The upright pivot on which a rail vehicle's wheel yoke swivels. It stands on the yoke and carries one corner of the vehicle. Heights are in mm above the yoke's top face.

- Yoke: plate 15 thick with a 25 mm pilot bore and four 13.5 mm holes at (±25, ±45), open to screws from below.
- A 12 mm stop dowel stands 74 mm from the axis.
- Bearings: two taper roller bearings 32010 (50 × 80 × 20). The lower inner ring sits from 27 to 47, the upper from 63 to 83. Play is set from above at the upper ring.
- A shaft seal 60 × 80 × 8 runs from 18 to 26.
- The bearing housing begins at 17; a cap closes it at 102.
- Loads: 6.8 kN down; 1,140 N along the track, acting at −223; 1,030 N across it, acting at −239.
- Swivel ±30°, endlessly repeated. 800 a year.

Flange, seal land, bearing seats and thread share one axis, so this is a turned part. C45 bar gives a good seal surface and thread.

A 126 mm flange, 15 thick, spreads the tipping moment and stays 5 mm clear of the dowel. It has four M12 threads for screws from below, and a 25 mm pilot centres it. Above it come the 60 mm seal land and a shoulder at 27 that takes the vehicle's weight.

The lower seat is ground to 50.03 mm for a press fit. Above it the upper ring must slide, so that an M50 × 1.5 locknut can set the play. The ring's bore is 49.988 to 50.000, so on a plain 50.00 pin it would sit up to 0.012 tight. The upper seat is therefore ground to 49.970 to 49.985, which leaves the ring 0.003 to 0.030 loose. A relief separates the seat from the thread. Seats and thread are turned in one grip.

At the shoulder the two side loads make 285 and 274 N m, together 395 N m. On 50 mm that is 32 MPa, so the bearings set the size.

The model, in CadQuery:

```python
"""Kingpin, upright about Z. The yoke's top face, from which the brief counts heights, lies at z = CROWN_TOP = 423."""

import cadquery as cq

CROWN_Z = 408
CROWN_T = 15
CROWN_TOP = CROWN_Z + CROWN_T
KINGPIN_BOLTS = [(a * 25, b * 45) for a in (-1, 1) for b in (-1, 1)]
KINGPIN_FLANGE, KINGPIN_SHOULDER, KINGPIN_TOP = 438, 450, 521
KINGPIN_CUPS = (470, 486)

KINGPIN_RELIEF = (500, 504)
KINGPIN_SEAT = 50.03
KINGPIN_SLIDE = 49.98  # 49.970 to 49.985: the upper ring slides here, to set the play
KINGPIN = [(0, 413), (11.5, 413), (12.49, 414), (12.49, CROWN_TOP), (62, CROWN_TOP), (63, CROWN_TOP + 1), (63, KINGPIN_FLANGE - 1), (62, KINGPIN_FLANGE),
           (30, KINGPIN_FLANGE), (30, KINGPIN_SHOULDER - 1), (29.5, KINGPIN_SHOULDER), (KINGPIN_SEAT / 2, KINGPIN_SHOULDER), (KINGPIN_SEAT / 2, KINGPIN_CUPS[0] + 2),
           (KINGPIN_SLIDE / 2, KINGPIN_CUPS[0] + 3), (KINGPIN_SLIDE / 2, KINGPIN_RELIEF[0]), (23.8, KINGPIN_RELIEF[0]),
           (23.8, KINGPIN_RELIEF[1]), (25, KINGPIN_RELIEF[1]), (25, KINGPIN_TOP - 1), (24, KINGPIN_TOP), (0, KINGPIN_TOP)]  # seal land 60, M50 x 1.5

kingpin = (
    cq.Workplane("XZ")
    .polyline(KINGPIN)
    .close()
    .revolve(360, (0, 0), (0, 1))
    .copyWorkplane(cq.Workplane("XY", origin=(0, 0, KINGPIN_FLANGE)))
    .pushPoints(KINGPIN_BOLTS)
    .hole(12, KINGPIN_FLANGE - CROWN_TOP)
)

result = kingpin
```
